Design the rod between a press's drive hub and the ball that the user pulls. Along the rod's own line, from the shaft's axis, the hub offers a reamed 9.8 mm hole that is open from about 10 mm to its mouth at 20.7 mm. The rod leans 20° from square to the shaft, and the ball's centre must swing on a radius of 150 mm. The ball is 32 mm in diameter with its centre 13 mm above its flat, and has an M8 thread 12 mm deep. Thick sheet takes 265 N at the ball, square to the rod. Bare or gloved hands touch it, and it is wiped with alcohol; 1,000 a year.

A 150 mm radius at a 20° lean puts the ball's centre 160 mm out along the rod. Less the ball's 13 mm and the first 10.3 mm at the shaft, the rod is 136.5 mm long to its shoulder.

It is 10 mm stock in 42CrMo4, turned at both ends, polished and chromed. The root is the weak place: 265 × 138.5 / 93.5 = about 390 MPa. An 8 mm rod would bear about 730 MPa there, too near yield.

The hub end is plain, 9.84 mm over 11 mm, and is pressed into the 9.8 mm hole. A thread there would put a notch at the highest stress. A 0.5 mm chamfer leads it in.

The outer end is 11 mm long from the shoulder, 1 mm short of the ball's depth. Its first 2.5 mm are a relief that lets the ball seat on the shoulder, and the other 8.5 mm are the M8 thread.

The model, in FreeCAD:

```python
"""Lever. Z runs outwards along the rod from its hub end, which lies 10.3 mm from the shaft's axis."""

import FreeCAD as App
import Part
from FreeCAD import Vector

LEVER_D = 10
LEVER_L = 136.5
LEVER_IN = 11
LEVER_TIGHT = 9.84
BALL_THREAD, BALL_THREAD_L = 8, 11
LEAD_IN, THREAD_EDGE, RELIEF_D, RELIEF_W = 0.5, 1, 6.2, 2.5  # chamfers and thread relief

tight = Part.makeCylinder(LEVER_TIGHT / 2, LEVER_IN)
rod = Part.makeCylinder(LEVER_D / 2, LEVER_L - LEVER_IN, Vector(0, 0, LEVER_IN))
relief = Part.makeCylinder(RELIEF_D / 2, RELIEF_W, Vector(0, 0, LEVER_L))
thread = Part.makeCylinder(
    BALL_THREAD / 2, BALL_THREAD_L - RELIEF_W, Vector(0, 0, LEVER_L + RELIEF_W)
)

# chamfer the end edges
bottom = [e for e in tight.Edges if abs(e.CenterOfMass.z) < 1e-4]
tight = tight.makeChamfer(LEAD_IN, bottom)
top = [e for e in thread.Edges if abs(e.CenterOfMass.z - LEVER_L - BALL_THREAD_L) < 1e-4]
thread = thread.makeChamfer(THREAD_EDGE, top)

lever = tight.multiFuse([rod, relief, thread]).removeSplitter()

result = lever
Part.show(result)
```
